Above the scanner slot of a mobile robot runs a painted band that hides the wiring under the base's lid. You have the stretch round one end and one long side. Draw it with the end face toward −y and the side toward −x, the origin at the middle of the base on the floor.

The lid is a 4 mm steel plate, 577 x 837 mm, with corners of 58.5 mm radius and its top at 303 mm. The band hangs from its edge. Removable scanner covers adjoin it, beginning at x = 113.5 on the end face and at y = 252.5 on the side. Behind each of these seams, a 5 mm steel strip joins to the band over its last 15.5 mm, from 212 to 296 mm high.

The scanners look out underneath: keep everything below 205 mm free. The band carries only itself and the edges of these covers. One per robot, 150 a year.

Because the band carries so little, thin sheet will do: 1.5 mm DC01, which welds cleanly to the steel lid and brings the outside to 580 x 840 mm. It is stitch welded from the inside, so the outer face needs no grinding, and coated together with the lid.

The blank is a plain strip 94 mm high and about 1,047 mm long, laser cut. One corner is rolled to 60 mm outside radius, so that it follows the lid's edge. Making the end and the long side as one piece leaves no joint at the corner.

Its top is flush with the lid at 303 mm and its lower edge is at 209, clear of the scanners' view. Both ends stop 1 mm from the covers, which can then be lifted off without scraping paint. There are no holes: the covers' screws go into the joining strips.

The price of this simplicity is a free lower edge, 90 mm below the lid. A hard knock can dent it, and it can't be changed on its own.

The model, in build123d:

```python
"""Rear band."""

from build123d import *

HALF_W, HALF_L, CORNER, SKIN, SEAM_GAP = 290, 420, 60, 1.5, 0.5
BAND_Z = (209, 303)
BAND_END_SEAM = 113
BAND_SIDE_SEAM = 252
EVERYWHERE = (-2 * HALF_L, 2 * HALF_L)


def plan(inset):
    """The robot's outline seen from above, that far inside the skin."""
    with BuildSketch() as outline:
        RectangleRounded(2 * (HALF_W - inset), 2 * (HALF_L - inset), CORNER - inset)
    return outline.sketch


def wall(xs, ys, zs, inset=0, thick=SKIN):
    """The stretch of the upright skin that lies within these limits."""
    with BuildSketch(Plane.XY.offset(zs[0])) as strip:
        add(plan(inset))
        add(plan(inset + thick), mode=Mode.SUBTRACT)
        with Locations((sum(xs) / 2, sum(ys) / 2)):
            Rectangle(xs[1] - xs[0], ys[1] - ys[0], mode=Mode.INTERSECT)
    extrude(strip.sketch, zs[1] - zs[0])


with BuildPart() as band:
    wall((EVERYWHERE[0], BAND_END_SEAM - SEAM_GAP), (EVERYWHERE[0], BAND_SIDE_SEAM - SEAM_GAP), BAND_Z)

result = band.part
```
